The bridge of a pen plotter spans two steel side plates whose inner faces are 414 mm apart. A carriage of 0.8 kg rolls along it, and its sag should stay under 0.1 mm.

Take the bridge's centre line as datum. Each side plate has a 5.5 mm hole on that line and two 3 mm pins, 6.5 mm to either side and 11.5 mm below, on which the bridge rests. The plates are 2 mm thick.

The carriage has four V wheels, 15.2 mm in diameter, 5.8 mm wide at the rim, with 45° flanks. Their axles pass 15.9 mm above and below the datum. A 6 mm toothed belt must lie along the top, beneath the upper wheels, and be held by an M5 fastening 197 mm either side of the middle.

Yearly need: 2,000.

Track, belt channel and structure can be one piece here: 20 x 20 V-slot profile in 6063-T6, sawn to 414, tapped and anodised. Its underside lies 10 below the centre line, so it rests on the pins.

The slots open 9.2 wide and narrow at 45° to 6.2, which gives the wheels their flanks. The rims sink 1.7 into the slot, and 5.8 passes the 6.2 neck. The same neck lets the 6 mm belt into the slot, under the wheels. Below the lips the slot widens to 11, so a slot nut can take each M5 belt fastening anywhere along it.

The 4.2 core hole is tapped M5, 14 deep at each end. An M5 x 12 screw through the plate uses 10 of that.

The section's second moment is about 6,900 mm⁴. With 8 N in the middle it sags 8 × 414³ / (48 × 69,000 × 6,900) = 0.025 mm.

CAD program (build123d, mm):

```python
"""Beam. Its centre line is the z axis, with the middle at z = 0; y points up."""

from build123d import *

PROFILE = 20
PROFILE_R = 1.5
SLOT_MOUTH, SLOT_NECK, SLOT_ROOM, SLOT_FLOOR = 9.2, 6.2, 11, 6.3
SLOT_LIP, SLOT_DEPTH = 1.8, 5.8
CORE_D = 4.2
END_THREAD = 14
RAIL_X = 195
BEARING_W = 4
BEARING_GAP = 1
WHEEL_HUB = 2 * BEARING_W + BEARING_GAP
SPACER_L = 7.5
PLATE_OFF = WHEEL_HUB / 2 + SPACER_L  # each side plate's inner face, outward from the rail it rolls on; that rail's centre is RAIL_X from the beam's middle
SIDE_X = RAIL_X + PLATE_OFF
BEAM_L = 2 * SIDE_X
SIDES = (-1, 1)


def slot_section():
    """The beam's section."""
    top = PROFILE / 2
    half = [(SLOT_MOUTH / 2, top), (SLOT_NECK / 2, top - (SLOT_MOUTH - SLOT_NECK) / 2), (SLOT_NECK / 2, top - SLOT_LIP), (SLOT_ROOM / 2, top - SLOT_LIP),
            (SLOT_ROOM / 2, top - SLOT_DEPTH + (SLOT_ROOM - SLOT_FLOOR) / 2), (SLOT_FLOOR / 2, top - SLOT_DEPTH)]
    with BuildSketch() as section:
        RectangleRounded(PROFILE, PROFILE, PROFILE_R)
        with PolarLocations(0, 4):
            Polygon(half[::-1] + [(-x, y) for x, y in half], align=None, mode=Mode.SUBTRACT)
        Circle(CORE_D / 2, mode=Mode.SUBTRACT)
    return section.sketch


length = BEAM_L

with BuildPart() as bar:
    extrude(slot_section(), length / 2, both=True)
    with Locations([(0, 0, s * (length - END_THREAD) / 2) for s in SIDES]):  # M5 in each end
        Cylinder(5 / 2, END_THREAD, mode=Mode.SUBTRACT)

result = bar.part
```
